This closes the top of a window cleaning robot and carries its handle. Datum: robot's centre, z up from the glass.

- Side frame: 238 mm square, R23 corners, top at z = 51.5, inner faces 117.1 mm out.
- Eight 2.9 mm screws from below at (±20, ±105) and (±107, ±58); tower seats z = 35, screw tips z = 41.
- Handle: stands on z = 57; screws from inside at (±13.8, ±66), lead at (0, -62). It pulls up with 160 N.
- Fan motor's cap: 43 mm, central, welded to the inside at z = 55.
- Tank windows: oblong, 23.6 x 83 mm at (±101.5, 0); 2 mm foam gaskets on shoulders at z = 50.1.
- Speaker: 28 mm at (84.5, 87.5), front z = 51.5.
- M8 power socket at (-36, 99).
- Rope pin: ends at (0, 113, 33); keep it down.

Damp, outdoor use. 60,000 a year.

A large visible shell with bosses on its inside suits one ABS moulding, 2 mm thick. The top is flat to 97 mm from the middle, then falls on a 55 mm radius to the frame's edge. A lip 2.5 mm deep centres the cover in the frame.

The handle is the main load. The four case screws at y = ±105 take most of it: up to 160/4 = 40 N each in a straight pull, with 6 mm of thread in each boss. The skin between would bend, so ribs 1.3 mm thick and 5.5 mm deep run from the handle's legs to the screws on the same side.

A collar round each tank window reaches down to z = 51.5. It squeezes the gasket from 2 to 1.4 mm, enough to keep spilled water out.

Five slots, 1.4 mm wide, let the speaker sound out. The socket's hole has a flat, so that tightening the plug's ring can't turn it. A thin blade reaches down to 0.3 mm over the rope pin.

CAD program (CadQuery, mm):

```python
"""Top cover."""

import math
import cadquery as cq

WALL, THIN, RIB = 2, 1.5, 1.2  # walls of the case, walls of small mouldings, ribs
DRAFT = 0.5
SMALL_PILOT = 1.8
SMALL_BOSS = 4.6
LARGE_PILOT = 2.4
LARGE_CLEAR = 3.3
LARGE_BOSS = 6
HALF, CORNER = 119.5, 23.5  # half the side frame's width at its lower edge, and its corner radius there
STRAIGHT = HALF - CORNER
TOP = 57
SEAM = 51.5
CEILING = TOP - WALL
TOP_HALF, CROWN_FLAT, CROWN_R, EDGE_R = 119, 97, 55, 2.2
INSIDE = 116.9
LINE_X, LINE_Y, LINE_W, LINE_DEPTH = 73.5, 50, 1, 0.5  # panel lines
GRILLE_AT, GRILLE_SLOTS, GRILLE_PITCH, GRILLE_W = (84.5, 87.5), (3.8, 9, 16.5, 9, 3.8), 3.9, 1.4
SPEAKER_Z, SPEAKER_D, SPEAKER_RIM = 51.5, 28, 1.1
SPEAKER_SCREWS = [(GRILLE_AT[0] + s * 11.6, GRILLE_AT[1] - s * 11.6) for s in (1, -1)]
CAP_D = 43
CASE_SCREWS = [(sx * x, sy * y) for x, y in ((20, 105), (107, 58)) for sx in (1, -1) for sy in (1, -1)]
TOWER_TOP = 36
SOCKET_AT, SOCKET_Z, SOCKET_PANEL, SOCKET_FLAT = (-36, 99), TOP - 1, 2.5, 3.5  # the power plug stands on the top, behind the handle
ROPE_Y = 113
ROPE_PIN = (4, 20)
ROPE_PIN_Z = 13
LEG_Y = 66
LEG_L = 24
HANDLE_SCREWS = [(sx * 13.8, sy * LEG_Y) for sx in (1, -1) for sy in (1, -1)]
LEAD_HOLE = (0, -62)
WINDOW_X, WINDOW_W, WINDOW_L = 101.5, 23.6, 83


def slope(degrees):
    return math.tan(math.radians(degrees))


def level(z):
    return cq.Workplane("XY", origin=(0, 0, z))


def boss(at, d, root, tip, lean=DRAFT):
    """Round bosses or holes, d across at the height tip and wider toward root."""
    places = level(root).pushPoints(at)
    if not lean:
        return places.circle(d / 2).extrude(tip - root)
    height = abs(tip - root)
    cone = cq.Solid.makeCone(
        d / 2 + height * slope(lean), d / 2, height, cq.Vector(0, 0, 0), cq.Vector(0, 0, math.copysign(1, tip - root))
    )
    return places.eachpoint(lambda loc: cone.moved(loc), True)


def crown_section(inset, low):
    """Half the crowned top's section, outward from the centre of the corner arcs."""
    crown_z = TOP - CROWN_R
    section = (
        cq.Workplane("XZ", origin=(0, STRAIGHT, 0))
        .moveTo(STRAIGHT, low)
        .lineTo(STRAIGHT, TOP - inset)
        .lineTo(CROWN_FLAT, TOP - inset)
    )
    if inset < WALL:
        # the rounded edge's centre, from the crown's centre
        dx = TOP_HALF - EDGE_R - CROWN_FLAT
        dz = math.sqrt((CROWN_R - EDGE_R) ** 2 - dx**2)
        k = (CROWN_R - inset) / (CROWN_R - EDGE_R)
        section = section.tangentArcPoint(
            (CROWN_FLAT + k * dx, crown_z + k * dz), relative=False
        ).tangentArcPoint((TOP_HALF - inset, crown_z + dz), relative=False)
    else:
        dx = TOP_HALF - inset - CROWN_FLAT
        dz = math.sqrt((CROWN_R - inset) ** 2 - dx**2)
        section = section.tangentArcPoint((CROWN_FLAT + dx, crown_z + dz), relative=False)
    return section.lineTo(TOP_HALF - inset, low).close()


def pillow(inset):
    """The crowned top, as a solid that ends inset under its skin."""
    low = SEAM - 8
    side = crown_section(inset, low).extrude(2 * STRAIGHT)
    corner = crown_section(inset, low).revolve(90, (STRAIGHT, 0, 0), (STRAIGHT, 1, 0))
    side = side.union(corner)
    body = level(low).rect(2 * STRAIGHT, 2 * STRAIGHT).extrude(TOP - inset - low)
    for k in range(4):
        body = body.union(side.rotate((0, 0, 0), (0, 0, 1), 90 * k))
    return body


def square(half, z):
    outline = cq.Sketch().rect(2 * half, 2 * half).vertices().fillet(half - STRAIGHT)
    return level(z).placeSketch(outline)


def window_plan(grow, z):
    return (
        level(z)
        .pushPoints([(WINDOW_X, 0), (-WINDOW_X, 0)])
        .slot2D(WINDOW_L + 2 * grow, WINDOW_W + 2 * grow, 90)
    )


line_h = TOP + 1 - (SEAM + 0.8)
lines = (
    level(SEAM + 0.8)
    .pushPoints([(0, LINE_Y), (0, -LINE_Y)])
    .rect(2 * HALF, LINE_W)
    .extrude(line_h)
    .union(level(SEAM + 0.8).pushPoints([(LINE_X, 0), (-LINE_X, 0)]).rect(LINE_W, 2 * LINE_Y).extrude(line_h))
    .cut(pillow(LINE_DEPTH))
)

# take the handle's load to the case screws
start, (tower_x, tower_y) = LEG_Y - LEG_L / 2, CASE_SCREWS[0]
end = INSIDE - 0.7
along = [(sx * x, sy * (end + start) / 2) for x in (9, tower_x) for sx in (1, -1) for sy in (1, -1)]
ribs = (
    level(CEILING + 0.3)
    .pushPoints(along)
    .rect(RIB + 0.1, end - start)
    .extrude(-5.8, taper=DRAFT)
    .union(
        level(CEILING + 0.3)
        .pushPoints([(0, tower_y), (0, -tower_y)])
        .rect(2 * tower_x, RIB + 0.1)
        .extrude(-5.8, taper=DRAFT)
    )
    .union(window_plan(1.65, TOP).extrude(SEAM - TOP, taper=DRAFT))  # collars, which press the tanks' gaskets
    .union(boss([SOCKET_AT], 13, TOP, SOCKET_Z - SOCKET_PANEL))
    .intersect(pillow(WALL - 0.5))
)

cover = (
    pillow(0)
    .intersect(level(SEAM).rect(2 * HALF, 2 * HALF).extrude(TOP + 1 - SEAM))
    .cut(pillow(WALL))
    .cut(lines)
)

# the lip that pilots it in the side frame
lip_h = 2.5
lip_root = square(TOP_HALF - 1.2, SEAM).extrude(1.1).cut(square(INSIDE - 1.3, SEAM).extrude(1.1))
lip = (
    square(INSIDE, SEAM)
    .extrude(-lip_h, taper=2)
    .cut(square(INSIDE - 1.3 + lip_h * slope(2), SEAM - lip_h).extrude(lip_h, taper=2))
)
cover = cover.union(lip_root).union(lip).union(ribs)

# keeps the rope pin down
cover = cover.union(
    level(SEAM + 2)
    .center(0, ROPE_Y - 1)
    .rect(THIN, 5)
    .extrude(ROPE_PIN_Z + ROPE_PIN[1] + 0.3 - (SEAM + 2), taper=DRAFT)
)

# cored holes for thread-forming screws, straight where the thread grips and drafted beyond
mouth, bottom = TOWER_TOP - 1, CEILING - 1
grip = mouth + 3 * LARGE_PILOT
cover = (
    cover.union(boss(CASE_SCREWS, LARGE_BOSS - 0.4, CEILING + 0.2, mouth))
    .cut(boss(CASE_SCREWS, LARGE_PILOT, mouth, grip, 0))
    .cut(boss(CASE_SCREWS, LARGE_PILOT - 2 * (bottom - grip) * slope(0.7), grip, bottom, 0.7))
    .cut(boss(CASE_SCREWS, LARGE_PILOT, mouth, mouth + 0.4, 45))
)

rim = SPEAKER_Z - SPEAKER_RIM
cover = (
    cover.union(boss([GRILLE_AT], SPEAKER_D + 2.6, CEILING + 0.3, rim))
    .union(boss(SPEAKER_SCREWS, SMALL_BOSS, CEILING + 0.3, rim))
    .cut(boss([GRILLE_AT], SPEAKER_D + 0.2, rim, SPEAKER_Z, 0))
    .cut(boss([GRILLE_AT], SPEAKER_D - 2.6, SPEAKER_Z, CEILING))
    .cut(boss(SPEAKER_SCREWS, SMALL_PILOT, rim, TOP - 1, 0))
)
grille = cq.Plane(origin=(*GRILLE_AT, CEILING - 1), xDir=(1, 1, 0), normal=(0, 0, 1))
for k, length in enumerate(GRILLE_SLOTS, -2):
    cover = cover.cut(
        cq.Workplane(grille).center(k * GRILLE_PITCH, 0).slot2D(length, GRILLE_W, 90).extrude(TOP + 2 - CEILING)
    )

cover = cover.cut(window_plan(0.3, SEAM).extrude(TOP + 1 - SEAM, taper=DRAFT))

# cut-out of an M8 panel socket; the flat takes the locking ring's torque
bore_r, flat = 8.2 / 2, SOCKET_FLAT + 0.1
chord = math.sqrt(bore_r**2 - flat**2)
d_bore = (
    level(SOCKET_Z - SOCKET_PANEL)
    .center(*SOCKET_AT)
    .moveTo(-chord, flat)
    .threePointArc((0, -bore_r), (chord, flat))
    .close()
    .extrude(SOCKET_PANEL)
)
cover = cover.cut(boss([SOCKET_AT], 11.4, TOP, SOCKET_Z, 3)).cut(d_bore)

cover = (
    cover.cut(boss([(0, 0)], CAP_D + 0.3, CEILING, TOP, 0))
    .cut(boss(HANDLE_SCREWS, LARGE_CLEAR, CEILING, TOP, 0))
    .cut(boss([LEAD_HOLE], 12, CEILING, TOP, 0))
    .cut(boss([(0, LEG_Y)], 6, TOP, TOP - 0.7, 10))  # room for the scar of the handle's sprue
)

result = cover
```
